- Closes the recess over a screw head in the outer face of an aluminium post, so that dust stays out and the face looks finished.
- Datum: the post's outer face and the recess's axis.
- Recess: 14.2 mm across, 5.2 mm deep, plain bore.
- The screw's button head, 7.6 mm across and 2.2 mm high, stands in the middle of its floor.
- The cap should end flush with the face.
- For service, a pin is pushed in through a 2.5 mm hole in the recess's side, centred 3.8 mm below the face, and levers the cap out. The cap is then used again.
- It carries no load. Room temperature, wiped with isopropanol.
- Quantity: 200 a year.

With the screw head taking 2.2 mm of the 5.2 mm recess, a 3 mm disc lies flush and rests on the head. It also leaves the side hole mostly open beneath it, so the pin gets under the rim.

The cap has to hold by itself and still come out whole, which suits a springy plastic with barbs. I turn it from acetal bar; at 200 a year a mould is not worth having. Three barbs, 1 mm apart, run round the rim. Each has a 0.3 mm land at 14.3 mm diameter, 0.1 mm over the bore, then tapers 0.25 mm on the radius toward the inside. The leading edge is therefore 13.8 mm across and enters easily, while the steps face outward and resist being drawn out.

The model, in build123d:

```python
"""Cap."""

from build123d import *

CAP_D = 14.2
CAP_T = 3
BARBS, BARB_LAND, BARB_DEPTH = 3, 0.3, 0.25  # round the rim
SOFT_PRESS = 0.1


def turned(*profile):
    """A round piece from its half section, (radius, z)."""
    with BuildPart() as piece:
        with BuildSketch(Plane.XZ):
            Polygon(*profile, align=None)
        revolve(axis=Axis.Z)
    return piece.part


def barbs():
    """The cap's rim as (radius, z), from its outer face inward."""
    crest, pitch = (CAP_D + SOFT_PRESS) / 2, CAP_T / BARBS
    return [(r, k * pitch + z) for k in range(BARBS) for r, z in ((crest, 0), (crest, BARB_LAND), (crest - BARB_DEPTH, pitch))]


result = turned((0, 0), *barbs(), (0, CAP_T))
```
